A small trailing wheel carries the nose of a 2.25 kg floor robot.

Take the centre of its pin as datum.
- The pin is steel, 2 mm across, and lies 9 mm above the floor.
- The fork's cheeks stand 6.46 mm to either side at the pin's height. Their draft brings them in to 6.32 mm at their roots, 13.2 mm above it.
- Above, the fork's post ends 9.8 mm over the pin.

The load is normally a few newtons. When the robot comes down off a sill, take its whole weight, 22 N. It rolls at 0.3 m/s on tile, wood and rugs, often wet and with hair about, and it swivels on the spot when the robot turns. It must not mark the floor. Yearly need: 100,000.

The pin's height fixes the diameter at 18 mm. At 0.3 m/s the wheel turns at about 320 rpm on plain steel, so I mould it in nylon, which serves as its own bearing. The bore is 2.15 mm: the 0.15 mm of play allows for swelling on wet floors. Under 22 N the pressure is 22 / (2 x 12) = 0.9 MPa.

It is 12 mm wide, which leaves 0.46 mm at each cheek beside the pin, and a little under 0.4 mm at the wheel's top. The tread is crowned, falling 1.6 mm in radius to its edges. On a hard floor it therefore rests near the middle and scrubs little as it swivels; on a rug the full width helps to carry it.

A solid nylon roller would shrink unevenly. Ring-shaped recesses, 5 mm deep from both ends, leave a 2 mm web in the middle and a full-length hub round the pin. The mould parts round the crown, so both recesses open along the pull.

The model, in FreeCAD:

```python
"""Caster wheel, drawn lying flat: the pin runs along z, and its centre is the origin."""

import math
import FreeCAD as App
import Part
from FreeCAD import Vector

PIN_RUN = 2.15
CASTER_D = 18
CASTER_WIDTH = 12

radius, half = CASTER_D / 2, CASTER_WIDTH / 2

# The ring pockets narrow by 2 degrees a side toward the web
narrowing = (half - 1) * math.tan(math.radians(2))

tread = Part.Arc(
    Vector(radius - 1.6, 0, -half),
    Vector(radius, 0, 0),
    Vector(radius - 1.6, 0, half),
).toShape()
sides = Part.makePolygon([
    Vector(radius - 1.6, 0, half),
    Vector(6, 0, half),
    Vector(6 - narrowing, 0, 1),
    Vector(2.8 + narrowing, 0, 1),
    Vector(2.8, 0, half),
    Vector(PIN_RUN / 2, 0, half),
    Vector(PIN_RUN / 2, 0, -half),
    Vector(2.8, 0, -half),
    Vector(2.8 + narrowing, 0, -1),
    Vector(6 - narrowing, 0, -1),
    Vector(6, 0, -half),
    Vector(radius - 1.6, 0, -half),
])
profile = Part.Face(Part.Wire([tread] + sides.Edges))

result = profile.revolve(Vector(0, 0, 0), Vector(0, 0, 1), 360)
Part.show(result)
```
